- Supports the upper end of a fixed gear pin in a servo's plastic top cover.
- The pin is hardened steel, 1.49 mm across. Measured from the bush's lower face, it reaches 2.0 mm in.
- The cover is glass-filled nylon. Its ceiling lies 2.2 mm above that face, and there is room for a seat up to 5 mm across, 2.0 mm of it in solid material.
- A steel gear turns 0.1 mm below the face.
- At stall the pin pushes sideways with about 120 N, in both directions. It does not turn.
- The cover is lowered over the pin blind, so the pin must find its way in.
- One for each servo, 50,000 a year.

Set straight into nylon, the pin would press with 120 / (1.5 × 1.85) = 43 MPa, and the hole would grow with every stall. A bush of 4.0 mm, whose upper chamfer leaves 1.85 mm of the solid nylon to bear on, spreads the load to 120 / (4.0 × 1.85) = 16 MPa. The grooves of its knurl leave about 65% of that surface to bear, which makes it 120 / (4.0 × 1.85 × 0.65) = 25 MPa, just under 60% of what the bare pin would give.

I turn it from free-cutting brass, which holds a close bore straight off the lathe. The bore is 1.50 mm, 0.01 mm over the pin: the cover slides on, and the gear's axis hardly moves. The length of 2.2 mm uses all the height up to the ceiling and leaves 0.2 mm beyond the pin's end.

Both outer edges have chamfers of 0.15 mm for pressing in. The cover's seat is moulded 3.95 mm across, 0.05 mm under the bush. With a smooth outside, only a weak friction would keep the bush from working down the 0.1 mm to the gear when the nylon relaxes. So the outside has a fine cross knurl, 4.0 mm across the ridges. Straight ridges alone could slide out the way they went in; here three grooves run round the bush as well, and the nylon that creeps into them holds it. The knurl is rolled before the bore is finished, because rolling could squeeze the bore. A lead-in of 0.15 mm at the bore's lower end guides the pin when the cover comes down.

The part in build123d (millimetres):

```python
"""Turret bush."""

from build123d import *

TURRET_PIN_BORE = 1.5
TURRET_BUSH_D = 4.0
BUSH_L = 2.2
BASE = (Align.CENTER, Align.CENTER, Align.MIN)
diameter = TURRET_BUSH_D
bore = TURRET_PIN_BORE
length = BUSH_L

with BuildPart() as bush:
    Cylinder(diameter / 2, length, align=BASE)
    chamfer(bush.edges().filter_by(GeomType.CIRCLE), 0.15)
    Cylinder(bore / 2, length, align=BASE, mode=Mode.SUBTRACT)
    Cone(bore / 2 + 0.15, bore / 2, 0.15, align=BASE, mode=Mode.SUBTRACT)

    # Cross knurl: grooves round the bush, 0.05 deep, which hold it in the nylon, and 20 along it, 0.07 deep
    with BuildSketch(Plane.XZ):
        with Locations(*[(diameter / 2 + 0.09, length / 2 + step) for step in (-0.6, 0, 0.6)]):
            Rectangle(0.2, 0.2, rotation=45)
    revolve(axis=Axis.Z, mode=Mode.SUBTRACT)
    with BuildSketch():
        with PolarLocations(diameter / 2 + 0.07, 20):
            Rectangle(0.2, 0.2, rotation=45)
    extrude(amount=length, mode=Mode.SUBTRACT)

result = bush.part
```
